- The dog rides on a travelling saddle and opens an inductive limit switch at either end of the run.
- It hangs under a level lip of 2 mm sheet. Two M5 x 10 screws come down through the lip, 40 mm apart along the travel, 20 mm each side of the datum.
- The sensors are M12 and look up, with 2 mm between their face and the dog. They detect steel at up to 4 mm, and their axes pass under the screw line.
- A switch opens 2 mm past the working range. The saddle can run on to 55 mm past it, where the shock absorber is fully pressed. The switch must stay open all that way.
- Speed up to 1.5 m/s; no contact. Indoor hall.
- 30 are needed a year.

An inductive switch only needs a piece of steel of the right length, so this is a sawn length of S235 flat with two threads, zinc-plated.

The length comes from the overrun. Between the switching point and the end of the absorber's stroke the saddle moves 55 - 2 = 53 mm. The dog is 70 mm long, so 17 mm still lies beyond the sensor's axis at the very end. That covers the 6 mm radius of the sensor with room to spare. A dog of 50 mm would end 3 mm past the axis and could let the switch close again.

It is 16 mm wide, 2 mm more than the barrel on each side. It is 10 mm thick because the screws reach 8 mm into it. Their tips stay 2 mm inside the dog and cannot strike a sensor.

CAD program (CadQuery, mm):

```python
"""Switch dog."""

import cadquery as cq

DOG_L, DOG_W, DOG_T, DOG_HOLES = 70, 16, 10, 40  # trips the travel's limit switches

result = (
    cq.Workplane("XY")
    .rect(DOG_L, DOG_W)
    .rarray(DOG_HOLES, 1, 2, 1)
    .circle(5 / 2)
    .extrude(-DOG_T)
)
```
